The vane turns air pressure into torque. It swings 180 degrees in a round chamber of 23 mm radius, 16 mm long, with 2.3 mm corners, up to three times a second there and back, with up to 8 bar on one side. It is fixed for good on a steel shaft of 8 mm, which has a knurl 9.4 mm across over the middle 10.6 mm and a flat 4.2 mm from the axis on the blade's side. A fixed seal rubs on its hub at 7.5 mm radius and must meet no ridge there. At each end of the hub a thrust washer, 1.15 mm thick, runs against the chamber wall, with 0.3 mm of end play in all. A rubber seal will be bonded round the blade's edge and on the hub's ends, and bulges as it is squeezed. 10,000 a year; greased, -10 to 60 °C.

Moulding the vane straight onto the shaft lets the knurl carry the torque, and leaves no joint to work loose. Glass-filled nylon is stiff enough: at 8 bar the root sees 0.8 x 16 x 15.5² / 2 = 1,540 N mm, about 17 MPa.

The blade tapers from 6.2 mm at the hub to 4 mm at its tip, as the bending does, with 1.5 mm blends at the root. It stays 0.6 mm short of the chamber all round, where the seal bulges. A groove 2 mm wide holds that seal; its floor lies 1.3 mm inside the chamber's surface.

The hub is 13.4 mm long. That leaves 1.3 mm at each end for a washer of 1.15, which gives the 0.3 mm of play.

The hub and the blade's flanks have 0.6 degrees of draft in one direction only. A parting line in the middle would halve the taper, but would put a ridge under the fixed seal.

CAD program (FreeCAD, mm):

```python
"""Vane. Moulded onto the shaft, with the blade toward -y; z runs along the shaft to the rear, from the middle of the chamber.
The mould holds the shaft by the square at its rear end, which lines the blade up with the keyway.
No parting line crosses the hub, on which the fixed seal runs."""

import math
import FreeCAD as App
import Part
from FreeCAD import Vector

LEAD_IN = 0.3
BORE_R = 23
WIDTH = 16
CORNER = 2.3
WALL = WIDTH / 2  # each end wall, from the middle of the chamber
SHAFT_D = 8
JOURNAL_D = SHAFT_D - 0.02  # as ground; its nickel comes on top
REAR_JOURNAL_D = SHAFT_D - 0.03  # a little smaller, as the bearing bush at the rear is squeezed tighter
KNURL_D, KNURL_HALF, KNURL_FLAT = 9.4, 5.3, 4.2  # the vane is moulded round this knurl and its flat
HUB_R = 7.5
BLADE_ROOT, BLADE_T, BLADE_BLEND = 6.2, 4, 1.5
VANE_GAP = 0.6  # round the blade, where its lip bulges
SEAL_W = 2
SEAL_H = 1.3
HUB_HALF = WALL - SEAL_H
MOULD_DRAFT = 0.6

AXIS_Z = Vector(0, 0, 1)


def slope(angle):
    return math.tan(math.radians(angle))


def section(*points):
    """Half of a round piece, from (radius, z) corners."""
    corners = [Vector(r, 0, z) for r, z in points]
    return Part.Face(Part.makePolygon(corners + corners[:1]))


def make_shaft():
    """The length of the shaft that lies in the vane, in its place."""
    r, rear, knurl = JOURNAL_D / 2, REAR_JOURNAL_D / 2, KNURL_D / 2
    shaft = section((0, -WALL), (r, -WALL),
                    (r, -KNURL_HALF), (knurl - LEAD_IN, -KNURL_HALF), (knurl, LEAD_IN - KNURL_HALF),
                    (knurl, KNURL_HALF - LEAD_IN), (knurl - LEAD_IN, KNURL_HALF), (rear, KNURL_HALF),
                    (rear, WALL), (0, WALL)).revolve(Vector(0, 0, 0), AXIS_Z, 360)

    # the knurl's flat, on the blade's side
    flat = Part.makeBox(KNURL_D, 1, WIDTH, Vector(-KNURL_D / 2, -KNURL_FLAT - 1, -WIDTH / 2))
    return shaft.cut(flat)


def vane_outline(z):
    """Hub and blade at height z, with draft one way: they widen toward the rear."""
    grow = z * slope(MOULD_DRAFT)
    taper = math.atan((BLADE_ROOT - BLADE_T) / 2 / (BORE_R + 1 - HUB_R))
    normal = Vector(math.cos(taper), -math.sin(taper), 0)  # of the blade's right side
    along = Vector(-math.sin(taper), -math.cos(taper), 0)
    side = normal.dot(Vector(BLADE_ROOT / 2, 1 - HUB_R, 0))

    # the blend between hub and blade keeps its centre at every height
    reach = HUB_R + BLADE_BLEND
    across = side + BLADE_BLEND
    centre = normal * across + along * math.sqrt(reach**2 - across**2)
    to_hub = centre * (-1 / reach)
    middle = to_hub - normal
    middle.normalize()
    blend = BLADE_BLEND - grow

    tip_y = -BORE_R - grow
    tip_x = (side + grow + tip_y * math.sin(taper)) / math.cos(taper)
    lift = Vector(0, 0, z)
    right = [centre + to_hub * blend + lift, centre + middle * blend + lift,
             centre - normal * blend + lift, Vector(tip_x, tip_y, z)]
    left = [Vector(-p.x, p.y, p.z) for p in right]
    curves = [
        Part.Arc(right[0], Vector(0, HUB_R + grow, z), left[0]),
        Part.Arc(left[0], left[1], left[2]),
        Part.LineSegment(left[2], left[3]),
        Part.LineSegment(left[3], right[3]),
        Part.LineSegment(right[3], right[2]),
        Part.Arc(right[2], right[1], right[0]),
    ]
    return Part.Wire([curve.toShape() for curve in curves])


def seal_room(grow):
    """The chamber's section for a moulded piece: its rim has draft both ways from the middle."""
    r, half, corner = BORE_R + grow, WIDTH / 2 + grow, CORNER + grow
    lean = half * slope(MOULD_DRAFT)
    x = r - lean - corner * slope((90 - MOULD_DRAFT) / 2)  # centre of the rounded corners

    def on_corner(angle, way):
        a = math.radians(angle)
        return Vector(x + corner * math.cos(a), 0, way * (half - corner + corner * math.sin(a)))

    angles = (MOULD_DRAFT, (90 + MOULD_DRAFT) / 2, 90)
    low = [on_corner(a, -1) for a in angles]
    high = [on_corner(a, 1) for a in angles]
    rim = Vector(r, 0, 0)
    curves = [
        Part.LineSegment(Vector(0, 0, -half), low[2]),
        Part.Arc(low[2], low[1], low[0]),
        Part.LineSegment(low[0], rim),
        Part.LineSegment(rim, high[0]),
        Part.Arc(high[0], high[1], high[2]),
        Part.LineSegment(high[2], Vector(0, 0, half)),
        Part.LineSegment(Vector(0, 0, half), Vector(0, 0, -half)),
    ]
    return Part.Face(Part.Wire([curve.toShape() for curve in curves]))


def edge_groove(angle, width):
    """The seal's groove round the end faces and the rim of a blade that points along angle."""
    half, start = WIDTH / 2, HUB_R - 1
    wide = width / 2 + half * slope(MOULD_DRAFT)
    corners = [Vector(start, y, z) for y, z in (
        (-wide, -half), (wide, -half), (width / 2, 0), (wide, half), (-wide, half), (-width / 2, 0))]
    strip = Part.Face(Part.makePolygon(corners + corners[:1])).extrude(Vector(BORE_R, 0, 0))
    room = seal_room(-SEAL_H).translated(Vector(0, -SEAL_W, 0)).extrude(Vector(0, 2 * SEAL_W, 0))
    return strip.cut(room).rotated(Vector(0, 0, 0), AXIS_Z, angle)


vane = Part.makeLoft([vane_outline(-WALL), vane_outline(WALL)], True, True)
vane = vane.common(seal_room(-VANE_GAP).revolve(Vector(0, 0, 0), AXIS_Z, 360))
for z in (HUB_HALF, -WALL):
    vane = vane.cut(Part.makeCylinder(HUB_R + WALL * slope(MOULD_DRAFT), SEAL_H, Vector(0, 0, z)))
vane = vane.cut(edge_groove(-90, SEAL_W))
vane = vane.cut(make_shaft())

result = vane.removeSplitter()
Part.show(result)
```
